Cross axle of a two-blade rotor head. It passes through the hub and carries a turning blade grip on each side. Distances run outward from the mast's axis, the same both ways.

- Hub: 34 mm across its flats, with a 21.97 mm bore for a press fit.
- Needle bearings without inner rings run straight on the axle: 22 mm from 20.5 to 36.5, and 15 mm from 61 to 77.
- Thrust bearing, 15 mm bore, from 78 to 87. A washer and an M8 screw in the axle's end hold it.
- The grip's bore is 23 mm inboard of 49 mm and 21 mm beyond.
- Pull of each blade: 9 kN. Lift: 215 N acting at 1,050 mm. 950 rpm.
- The grips rock by several degrees each turn.
- 40 needed a year.

Needles on bare steel need a hard surface, and a rotor needs a core that doesn't crack. Case-hardened 16MnCr5 gives both. The axle is turned from bar, hardened and ground.

It is one piece, 174 mm long, so the two blades' pulls meet inside it and never load the hub. In the end, with its M8 thread, 9,000 N over 126 mm² is 71 MPa.

If the blade were stiff, its lift would press the outer needle bearing with 215 × 1,021 / 40.5 = 5.4 kN. That bends the 22 mm part with 220 Nm, or 210 MPa, and the 15 mm part at 60 mm with only 49 Nm, or 147 MPa. So the axle can shrink outward. A taper from 38 to 60 mm does it without a sharp step, and clears the grip's 21 mm bore by 1.2 mm where that begins.

The M8 threads are 20 mm deep. Each holds a blade's whole pull, and a case-hardened thread is brittle and can crack. So both holes are sealed with stop-off paste before carburising, and their threads stay as tough as the core.

CAD program (FreeCAD, mm):

```python
"""Spindle."""

import FreeCAD as App
import Part
from FreeCAD import Vector

PITCH = {3: 0.5, 4: 0.7, 5: 0.8, 6: 1, 8: 1.25, 10: 1.5, 12: 1.75, 16: 2}
LEAD_IN = 0.5
Z = Vector(0, 0, 1)
SPINDLE_D = 22
SPINDLE_TIP_D = 15
SPINDLE_TAPER = (38, 60)
SPINDLE_END = 87


def drill_depth(d, depth):
    return depth + 2 * PITCH[d]


def drilled(shape, holes):
    """Cuts a table of holes in the part that is being built."""
    cutters = []
    for at, along, d, depth in holes:
        cutters.append(Part.makeCylinder(d / 2, depth, at, along))
        cutters.append(Part.makeCylinder((d - PITCH[d]) / 2, drill_depth(d, depth), at, along))
    return shape.cut(cutters)


def half_section(points):
    """The face that a turned piece is revolved from: points (radius, z, chamfer)."""
    corners = []
    for k, (r, z, *edge) in enumerate(points):
        here = Vector(r, 0, z)
        if edge:
            for i in (k - 1, (k + 1) % len(points)):
                toward = Vector(points[i][0], 0, points[i][1]) - here
                corners.append(here + toward.normalize() * edge[0])
        else:
            corners.append(here)
    return Part.Face(Part.makePolygon(corners + corners[:1]))


SPINDLE_HALF = [(SPINDLE_D / 2, SPINDLE_TAPER[0]), (SPINDLE_TIP_D / 2, SPINDLE_TAPER[1]), (SPINDLE_TIP_D / 2, SPINDLE_END, LEAD_IN), (0, SPINDLE_END)]
SPINDLE = [(r, -z, *edge) for r, z, *edge in SPINDLE_HALF[::-1]] + SPINDLE_HALF
SPINDLE_HOLES = [(Vector(0, 0, s * SPINDLE_END), Z * -s, 8, 20) for s in (1, -1)]

spindle = half_section(SPINDLE).revolve(Vector(0, 0, 0), Z, 360)
spindle = drilled(spindle, SPINDLE_HOLES)

result = spindle
Part.show(result)
```
